- Drives the two jaws of a small tube gripper in opposite directions.
- Two brass racks run past it, one on each side, with pitch lines 4.5 mm from its axis: module 0.5, 20 degree flanks, 5 mm thick.
- It sits on a gear motor's steel shaft, 3 mm in diameter and 2.5 over the flat, which ends 0.5 mm above the pocket's open side.
- The pocket is 5.06 mm high. Its cover is slotted under the pinion, and the feet of the two gripper fingers slide there, their tops level with the pocket's open side. The pinion may rub neither on them nor on the pocket's floor.
- Each rack moves 6.5 mm and loads the teeth with up to 26 N at stall.
- The motor is a wearing part, so the pinion has to come off its shaft.
- Runs dry, in a lab. 60 a year.

The racks settle the gear: 9 mm pitch diameter at module 0.5 is 18 teeth. That is just above the 17 at which a 20 degree tooth starts to be undercut, so the standard form keeps its full root.

Free-cutting brass C360 turns and hobs cleanly and runs dry at this slow, short stroke of 83 degrees. At 4 mm face width the tooth stress is 26 / (4 x 0.5 x 0.31) = 42 MPa, well within brass. The 4 mm also leaves about 0.5 mm above and below in the pocket.

The teeth are 0.05 mm thinner than nominal, so that both racks mesh without binding. The D bore is 3.02 mm and 2.52 over the flat: it slides on by hand, a low-strength retaining compound keeps it there, and the flat carries the torque. The blank is turned, the bore broached and the teeth hobbed last.

The part in FreeCAD (millimetres):

```python
"""Pinion. Its axis is z; z = 0 is its lower face, level with the shaft's end and 0.5 above the pocket's open side."""

import math
import FreeCAD as App
import Part
from FreeCAD import Vector

JAW_T = 5
MODULE, PINION_TEETH, BACKLASH, GRIP_SHAFT = 0.5, 18, 0.05, (3, 2.5)  # the shaft: diameter, and over its flat
PINION_R = MODULE * PINION_TEETH / 2
SLIP = 0.02


def d_section(d, over_flat):
    r = d / 2
    x = over_flat - r
    y = math.sqrt(r**2 - x**2)
    top, bottom = Vector(x, y, 0), Vector(x, -y, 0)
    arc = Part.Arc(top, Vector(-r, 0, 0), bottom).toShape()
    flat = Part.LineSegment(bottom, top).toShape()
    return Part.Face(Part.Wire([arc, flat]))


base, root, tip = PINION_R * math.cos(math.radians(20)), PINION_R - 1.25 * MODULE, PINION_R + MODULE


def involute(r):
    roll = math.acos(min(base / r, 1))
    return math.tan(roll) - roll


flank = [(r, math.degrees((math.pi * MODULE / 2 - BACKLASH) / (2 * PINION_R) + involute(PINION_R) - involute(r))) for r in (root, base, PINION_R, (PINION_R + tip) / 2, tip)]
tooth = [(r, -a) for r, a in flank] + flank[::-1]

points = []
for k in range(PINION_TEETH):
    for r, a in tooth:
        angle = math.radians(90 + k * 360 / PINION_TEETH + a)
        points.append(Vector(r * math.cos(angle), r * math.sin(angle), 0))

pinion = Part.Face(Part.makePolygon(points + points[:1])).extrude(Vector(0, 0, JAW_T - 1))
pinion = pinion.cut(d_section(*(size + SLIP for size in GRIP_SHAFT)).extrude(Vector(0, 0, JAW_T)))

result = pinion
Part.show(result)
```
